A pair of these carries two small wheels behind a tracked robot and stops it from rearing. Each is pinned level, or 21 degrees down. Datum: the pivot, with the arm level.

- Pivot: 10 mm shoulder screw; 12 mm of space along it between two nylon washers.
- Lock pin: 8 mm, 70 mm behind.
- Wheel carrier: 12 mm spigot, 280 mm behind; the wheel stands about 110 mm outboard.
- Cross ties to the other arm: M6, at 170 mm behind, and at 275 mm behind and 66 mm up.
- Hull wall 33 mm ahead: the arm must rest on it at 21 degrees down.
- Stop face 16.3 mm up, from 35 to 75 mm behind.
- Up to 240 N upward on one wheel. Outdoors; 20 a year.

The arm is a flat lever with all its holes in one direction, so it is milled in outline from aluminium 6061-T6 plate. It is 11.8 mm thick, which leaves 0.2 mm of play between the washers.

The rail is 32 mm high. Its back lies 0.3 mm under the stop face when level, so the pin goes in freely. Two slots, 64 by 15 mm, save weight and leave 8.5 mm above and below. At the front slot 240 N makes about 45 MPa in bending.

The wheel stands outboard and also twists the arm, with about 26 N m. A horn near the rear end lifts one cross tie 66 mm above the other, so the ties can resist that twist as a push and a pull.

Ahead of the pivot a heel with an 8 mm radius reaches down. At 21 degrees it touches the hull wall just as the pin holes come into line, so nobody has to search for them.

CAD program (CadQuery, mm):

```python
"""Tail arm. x back and y up from the pivot. Lowered, its heel lands on the hull with the pin holes in line; raised, its back meets the stop face."""

import math
import cadquery as cq

POCKET_R = 6.5  # inside corners left by a 12 mm cutter
CLEAR = {3: 3.4, 4: 4.5, 5: 5.5, 6: 6.6, 8: 9}
HULL_REAR = 252
TAIL_Y = 565
TAIL_Z = 140
TAIL_RAIL_H = 32
TAIL_PIVOT_Y = 285
TAIL_DROP = 21
TAIL_HEEL = 25
TAIL_HEEL_R = 8
TAIL_PIVOT, TAIL_WASHER, TAIL_PLAY = (10, 16, 8, 13, 16, 7, 5), (10.5, 20, 2), 0.1  # ISO 7379: shoulder and thread with their lengths, head, its height, key
TAIL_PIN_D = 8
TAIL_LOCK_R = 70
TAIL_ARM_T = TAIL_PIVOT[1] - 2 * (TAIL_WASHER[2] + TAIL_PLAY)
TAIL_BARS = [(560, 206), (455, TAIL_Z)]
TAIL_HORN_R = 10
TAIL_WINDOWS, TAIL_WINDOW_H = [(407, 64), (505, 64)], 15
TAIL_SPIGOT_D = 12


def polar(radius, angle, centre=(0, 0)):
    return (centre[0] + radius * math.cos(math.radians(angle)), centre[1] + radius * math.sin(math.radians(angle)))


end, rail, reach = TAIL_Y - TAIL_PIVOT_Y, TAIL_RAIL_H / 2, TAIL_PIVOT_Y - HULL_REAR - TAIL_HEEL_R
bars = [(y - TAIL_PIVOT_Y, z - TAIL_Z) for y, z in TAIL_BARS]

# The heel: a circle joined to the pivot end by their common tangents
distance = math.hypot(TAIL_HEEL, reach)
turn = 180 + TAIL_DROP + math.degrees(math.atan2(TAIL_HEEL, reach))
lean = math.degrees(math.acos((rail - TAIL_HEEL_R) / distance))
heel = polar(distance, turn)
front, back = turn + lean, turn - lean

# Sharp inside corners, where the horn and the heel leave the rail
horn_x, horn_y = bars[0]
horn_front = (horn_x - TAIL_HORN_R, rail)
horn_back = (horn_x + TAIL_HORN_R, math.sqrt(rail**2 - (horn_x + TAIL_HORN_R - end) ** 2))
heel_corner = (rail * (1 + math.sin(math.radians(front))) / math.cos(math.radians(front)), -rail)

arm = (
    cq.Workplane("XY")
    .moveTo(0, rail)
    .lineTo(*horn_front)
    .lineTo(horn_x - TAIL_HORN_R, horn_y)
    .threePointArc((horn_x, horn_y + TAIL_HORN_R), (horn_x + TAIL_HORN_R, horn_y))
    .lineTo(*horn_back)
    .threePointArc((end + rail, 0), (end, -rail))
    .lineTo(*heel_corner)
    .lineTo(*polar(TAIL_HEEL_R, front, heel))
    .threePointArc(polar(TAIL_HEEL_R, turn, heel), polar(TAIL_HEEL_R, back, heel))
    .lineTo(*polar(rail, back))
    .threePointArc(polar(rail, (back + 90) / 2), (0, rail))
    .close()
    .extrude(TAIL_ARM_T)
)

near_front, near_back, near_heel = [
    cq.selectors.NearestToPointSelector((x, y, TAIL_ARM_T / 2)) for x, y in (horn_front, horn_back, heel_corner)
]
arm = arm.edges("|Z").edges(near_front + near_back + near_heel).fillet(POCKET_R)

for y, length in TAIL_WINDOWS:
    arm = (
        arm.faces(">Z")
        .workplane(origin=(0, 0, 0))
        .center(y - TAIL_PIVOT_Y, 0)
        .slot2D(length, TAIL_WINDOW_H)
        .cutThruAll()
    )

for d, points in ((TAIL_PIVOT[0] + TAIL_PLAY, [(0, 0)]), (TAIL_PIN_D + TAIL_PLAY, [(TAIL_LOCK_R, 0)]), (TAIL_SPIGOT_D, [(end, 0)]), (CLEAR[6], bars)):
    arm = arm.faces(">Z").workplane(origin=(0, 0, 0)).pushPoints(points).hole(d)

result = arm
```
